- Holds the rubber-headed stop bolt that catches a robot carriage at the end of its beam.
- Datum: the beam's flat top, straight below the bolt's axis, 72 mm outboard of where the carriage normally stops.
- Bolt: M10, parallel to the beam, 40 mm above it. Its head's face stands 65 mm inboard of the datum; a nut locks it from outboard.
- Beam: steel, 6 mm wall, can be tapped.
- Room: a rail 38 mm to one side, 70 mm free on the other; the beam's end cap starts 23 mm outboard.
- Shock: 10 kN along the bolt (66 kg at 1.5 m/s stopped in about 15 mm, peak twice the mean).
- Quantity: 600 a year.

A 10 kN push 40 mm above the beam tries to tip the bracket over its outboard edge, so length along the beam matters most. The end cap leaves 23 mm; I make the block 45 mm long, centred on the datum.

The section is an upside-down T: a base 66 mm wide and 10 mm thick, and an upright 22 mm wide. The base clears the rail by 5 mm. Four M6 screws hold it, in rows 34.5 and 10.5 mm from the tipping edge. The far pair takes about 5.3 kN each. At the foot of the 5 mm fillet that bends the base to about 115 MPa, which 6061-T6 bears.

The M10 thread runs through all 45 mm, so the bolt can be set anywhere along it before the nut locks it. One milled profile and straight holes need no special tool.

CAD program (build123d, mm):

```python
"""Buffer bracket. Origin at the datum; the part's y points up from the beam, and its z (UP in the bolt's bore) runs along the bolt."""

from collections import namedtuple
from build123d import *

UP = (0, 0, 1)
DOWN = (0, 0, -1)
RIGHT = (1, 0, 0)
BACK = (0, 1, 0)
BOTH = (-1, 1)
CLEARANCE = {3: 3.4, 4: 4.5, 5: 5.5, 6: 6.6, 8: 9, 10: 11, 16: 17.5}
Screws = namedtuple("Screws", "kind d length way points washer", defaults=[False])  # points: where the heads bear; way: where the shanks point


def lateral(x=0, y=0, z=0):
    """Seat of a piece that is sketched in y and z."""
    return Plane((x, y, z), BACK, RIGHT)


BEAM_Z = 390
BEAM_H = 101.6
BEAM_MID = 700
SKIM = 0.3  # ground off the tube as a flat seat for rails and rack
BEAM_TOP = BEAM_Z + BEAM_H - SKIM
BUFFER_X, BUFFER_Y, BUFFER_Z, BUFFER_BLOCK_L = 927, 18, 40, 45
BUFFER_AT = [lateral(BEAM_MID + s * BUFFER_X, BUFFER_Y, BEAM_TOP) for s in BOTH]
BUFFER_SCREWS = Screws("Cap", 6, 16, DOWN, [(at.origin.X + 12 * a, BUFFER_Y + 24 * b, BEAM_TOP + 10) for at in BUFFER_AT for a in BOTH for b in BOTH])


def outline(*corners, mode=Mode.ADD):
    """A polygon in the open sketch; a third number rounds that corner."""
    face = Face(Wire.make_polygon([c[:2] for c in corners]))
    for x, y, radius in (c for c in corners if len(c) == 3):
        face = face.fillet_2d(radius, [face.vertices().sort_by_distance((x, y, 0))[0]])
    add(face, mode=mode)


def thick(thickness, mode=Mode.ADD):
    """Extrudes the last sketch evenly to both sides."""
    extrude(amount=thickness / 2, both=True, mode=mode)


def boss(d, length, way, *starts, mode=Mode.ADD):
    with Locations(*[Plane(start, z_dir=way) for start in starts]):
        Cylinder(d / 2, length, align=(Align.CENTER, Align.CENTER, Align.MIN), mode=mode)


def bore(d, depth, way, *starts):
    boss(d, depth, way, *starts, mode=Mode.SUBTRACT)


def seen_from(seat, screws):
    """Way and head points of a set of screws, in the coordinates of the piece on that seat."""
    return seat.to_local_coords(seat.origin + Vector(screws.way)), [seat.to_local_coords(Vector(p)) for p in screws.points]


def clear(seat, *sets):
    for screws in sets:
        way, heads = seen_from(seat, screws)
        bore(CLEARANCE[screws.d], screws.length, way, *heads)


with BuildPart() as bracket:
    with BuildSketch():
        outline((-33, 0), (33, 0), (33, 10), (11, 10, 5), (11, BUFFER_Z + 10, 3), (-11, BUFFER_Z + 10, 3), (-11, 10, 5), (-33, 10))
    thick(BUFFER_BLOCK_L)
    bore(10, BUFFER_BLOCK_L, UP, (0, BUFFER_Z, -BUFFER_BLOCK_L / 2))  # M10 for the buffer's stem
    clear(BUFFER_AT[1], BUFFER_SCREWS)

result = bracket.part
```
